If control fails, a robot's waist must be stopped by one sacrificial pin. Please design it.

Datum: the floor of a well in the cast aluminium base, on the pin's axis. Below the floor the base has a 26 mm bore, 8 mm deep, then a 20 H7 hole through to 28 mm. A lug on the turning shoulder strikes sideways, from either side, with its lower edge 20 mm above the floor.

The blow brings 230 J. To spare lug and base, the force must stay under 14 kN. The base leaves room for the pin to lean over by 60°.

A urethane cap with a 2 mm end goes on the tip for slow touches. Other parts of the shoulder pass 35 mm above the floor.

Indoor air; replaceable after a crash. 1,500 a year, plus spares.

A stiff pin would pass on far more than 14 kN, so this one absorbs the energy by folding. It is turned from hot-rolled S235, which is soft and ductile, and zinc plated with its fits masked.

The neck is 15 mm across. At a flow stress near 400 MPa it resists with 15³/6 × 400 = 225 N·m, so 230 J folds it by 1.02 rad, or 59°. That is only just inside the 60° available, and a crash test must confirm it. The neck proper starts 2 mm above the floor, 18 mm below the lug's edge, which gives 12.5 kN.

A short cone widens the neck to 18 mm at the floor, which softens the corner there. The 26 mm collar fills its bore and takes the side load near the surface. The shank is 0.04 mm over its 20 mm hole and is pressed in until the collar seats. The tip ends at 29 mm, or 31 with the cap, and passes under the shoulder.

The model, in build123d:

```python
"""Stop pin."""

import math
from collections import namedtuple
from build123d import *

PLAY = 0.03  # a pilot is this much under its H7 bore
PRESS = 0.02
LEAD_IN = 0.5
PITCH = {2: 0.4, 3: 0.5, 4: 0.7, 5: 0.8, 6: 1, 8: 1.25}  # ISO 261
STOP_SEAT = 179
STOP_TOP = 208
STOP_NECK, STOP_COLLAR, STOP_SHANK = 15, (26, 8), (20, 28)  # diameters, and depths under the seat


def plane(axis, at):
    """The plane square to an axis. Points on it are (y, z) for X, (x, z) for Y and (x, y) for Z."""
    return {"X": Plane.YZ.offset(at), "Y": Plane.XZ.offset(-at), "Z": Plane.XY.offset(at)}[axis[-1]]


def sign(way):
    return -1 if way[0] == "-" else 1


def toward(way):
    return Vector(*(sign(way) * (way[-1] == axis) for axis in "XYZ"))


def spot(way, at, point=(0, 0), turn=0):
    """A place on a plane, with its z along way and its x turned from the plane's."""
    base = plane(way, at)
    x_dir = base.x_dir * math.cos(math.radians(turn)) + base.y_dir * math.sin(math.radians(turn))
    return Plane(base.from_local_coords(point), x_dir=x_dir, z_dir=toward(way)).location


def polygon(points, radius=0, grow=0):
    area = sum(a[0] * b[1] - b[0] * a[1] for a, b in zip(points, points[1:] + points[:1]))
    with BuildSketch() as sketch:
        Polygon(*(points if area > 0 else points[::-1]), align=None)
        if grow:
            offset(amount=grow, kind=Kind.INTERSECTION)
        if radius:
            fillet(sketch.vertices(), radius)
    return sketch.sketch


def turned(profile):
    """A solid of revolution about z, from (diameter, z) points."""
    with BuildPart() as part:
        revolve(Plane.XZ * polygon([(d / 2, z) for d, z in profile]), Axis.Z)
    return part.part


def predrill(feature):
    """Diameter of the drill before a tap or reamer, and how much deeper it goes."""
    d, beyond = (feature.d - PITCH[feature.d], 2 * PITCH[feature.d]) if feature.kind == "tap" else (feature.d - 0.2, 1)
    return round(d + 0.001, 1), 0 if feature.other else beyond


def machine(features):
    """Cuts the features out of the part that is being built."""
    tools = []
    for f in features:
        depth, d, tilt = abs(f.top - f.bottom), f.d, Rot(0, f.tilt, 0)
        if f.shape:
            tools += [tilt * Solid.extrude(plane(f.way, f.bottom) * face, toward(f.way) * depth) for face in f.shape.faces()]
            continue
        wall = [(d, 0), (d, -depth)]
        if f.kind == "seat":
            wall = [(d + 2 * LEAD_IN, 0), (d, -LEAD_IN), (d, -depth)]
        if f.kind == "drill" and f.other:
            wall = [(f.other, 0), (d, (d - f.other) / 2), (d, -depth)]
        if f.kind in ("tap", "ream") and not f.other:
            core, beyond = predrill(f)
            wall += [(core, -depth), (core, -depth - beyond)]
        profile = [(0, 0), *wall, (0, wall[-1][1])]
        if f.kind in ("spigot", "step", "ring"):
            profile = [(f.other, 0), (f.other, -depth), (d, -depth)] + ([(d, -LEAD_IN), (d - 2 * LEAD_IN, 0)] if f.kind == "spigot" else [(d, 0)])
        tool = turned(profile).solid()
        tools += [tilt * spot(f.way, f.top, point) * tool for point in f.at]
    add(tools, mode=Mode.SUBTRACT)


Lathe = namedtuple("Lathe", "outside inside")


def stop_pin_profile():
    """z = 0 is the floor of the well. The shank is pressed in until the collar seats; a cone leads from the collar into the neck."""
    (collar, step), (shank, end), top, c = STOP_COLLAR, STOP_SHANK, STOP_TOP - STOP_SEAT, LEAD_IN
    return Lathe([(STOP_NECK - 2, top), (STOP_NECK, top - 1), (STOP_NECK, 2), (STOP_NECK + 3, 0), (collar - PLAY, 0), (collar - PLAY, c - step), (collar - 2 * c, -step),
                  (shank + 2 * PRESS, -step), (shank + 2 * PRESS, 1 - end), (shank - 2 * c, -end)], [(0, top), (0, -end)])


STOP_PIN = stop_pin_profile()
profile = STOP_PIN
features = ()

with BuildPart() as part:
    add(turned(profile.outside + profile.inside[::-1]))
    if features:
        machine(features)

result = part.part
```
